A small lever releases the brake in each joint of a six-joint robot. It swings on a 2 mm pin, 20 mm long, and your part carries that pin from the plate above. We need 3,600 a year.

The pin's axis lies 7.9 mm below the plate's underside, parallel to it. The lever has two ears, 12.3 mm apart inside, and turns freely on the pin; so the pin must sit fast in your part, which goes between the ears. The plate has two 2.2 mm holes for M2 x 6 screws, 7 mm apart along the pin's direction and straight above its axis. The plate is 3 mm thick.

On one side a moving ring passes 3.5 mm from the pin's axis. On the other stands a fixed hexagon pillar, 5.5 mm across flats, with its axis 5.5 mm from the pin's. Below the plate you have 12 mm of height. When someone frees the brake by hand, the lever pushes the pin toward the plate with about 14 N. The pin's height decides how far the brake opens.

Height matters most here, so the post is a plain block whose top face is the reference for everything. It is sawn from 12 x 4 mm flat bar to 10.6 mm, and a jig that locates on the top sets the cross hole 7.9 mm below it. The saw cut at the foot can then vary without harm.

At 12 mm wide the block leaves the ears 0.3 mm of play in all. At 4 mm thick it keeps 1.5 mm from the moving ring, and 0.3 mm from the pillar if a corner of that points at it. The cross hole is reamed to 1.98 mm, so the pin is a press fit along 12 mm.

Two M2 threads, 4 mm deep, enter from the top and end above the pin hole. The 14 N pushes the post against the plate, so the screws only hold it in place. I choose C360 brass because such small threads and reamed holes cut cleanly in it.

The model, in build123d:

```python
"""Pivot post. Z points up and the pin lies along Y. The underside of the plate that carries the post is at SHELF_Z, 19.7 above the origin; PLATE_TOP is the top of another plate, further down."""

from dataclasses import dataclass
from build123d import *

PITCH = {2: 0.4, 2.5: 0.45, 3: 0.5, 4: 0.7, 5: 0.8, 6: 1, 8: 1.25, 10: 1.5, 16: 2}
SLIP = 0.02
DOWN = (0, 0, -1)
PLATE_TOP = 1.7
PIVOT_Z = 11.8
PIVOT_PIN = (2, 20)
POST = (4, 12)
POST_FOOT = 9.1
POST_SCREWS = (-3.5, 3.5)
LOWER_PILLAR = 18
SHELF_Z = PLATE_TOP + LOWER_PILLAR


@dataclass(frozen=True)
class Bore:
    """A drilled hole, which may be tapped, countersunk or reamed."""

    at: tuple
    along: tuple
    d: float
    depth: float
    thread: float = 0
    pitch: float = 0
    thread_depth: float = 0
    sink: float = 0
    reamed: bool = False

    def placed(self, place):
        at = (place * Pos(self.at)).position
        return Bore(**{**vars(self), "at": tuple(at), "along": tuple((place * Pos(self.at) * Pos(self.along)).position - at)})


def tapped(at, along, size, depth, pitch=None):
    pitch = pitch or PITCH[size]
    return Bore(at, along, round(size - pitch, 2), depth + 3 * pitch, size, pitch, depth)


def drilled(bores):
    """What the holes take away."""
    out = []
    for b in bores:
        plane = Plane(b.at, z_dir=b.along)
        mouth = [(b.sink / 2, 0), (b.d / 2, (b.sink - b.d) / 2)] if b.sink else [(b.d / 2, 0)]
        if b.thread:
            mouth = [(b.thread / 2, 0), (b.thread / 2, b.thread_depth), (b.d / 2, b.thread_depth)]
        out.append(plane * turned([(0, 0), *mouth, (b.d / 2, b.depth), (0, b.depth + 0.18 * b.d)]))
    return out


def half_section(points):
    """A face in the XZ plane from (radius, z) corners."""
    return Face(Wire.make_polygon([(r, 0, z) for r, z in points]))


def turned(points):
    return Solid.revolve(half_section(points), 360, Axis.Z)


PIVOT_POST_HOLES = [*(tapped((0, y, SHELF_Z), DOWN, 2, 4) for y in POST_SCREWS), Bore((0, POST[1] / 2, PIVOT_Z), (0, -1, 0), PIVOT_PIN[0] - SLIP, POST[1] + 2, reamed=True)]

with BuildPart() as post:
    with BuildSketch(Plane.XY.offset(POST_FOOT)):
        Rectangle(*POST)
    extrude(amount=SHELF_Z - POST_FOOT)
    add(drilled(PIVOT_POST_HOLES), mode=Mode.SUBTRACT)

result = post.part
```
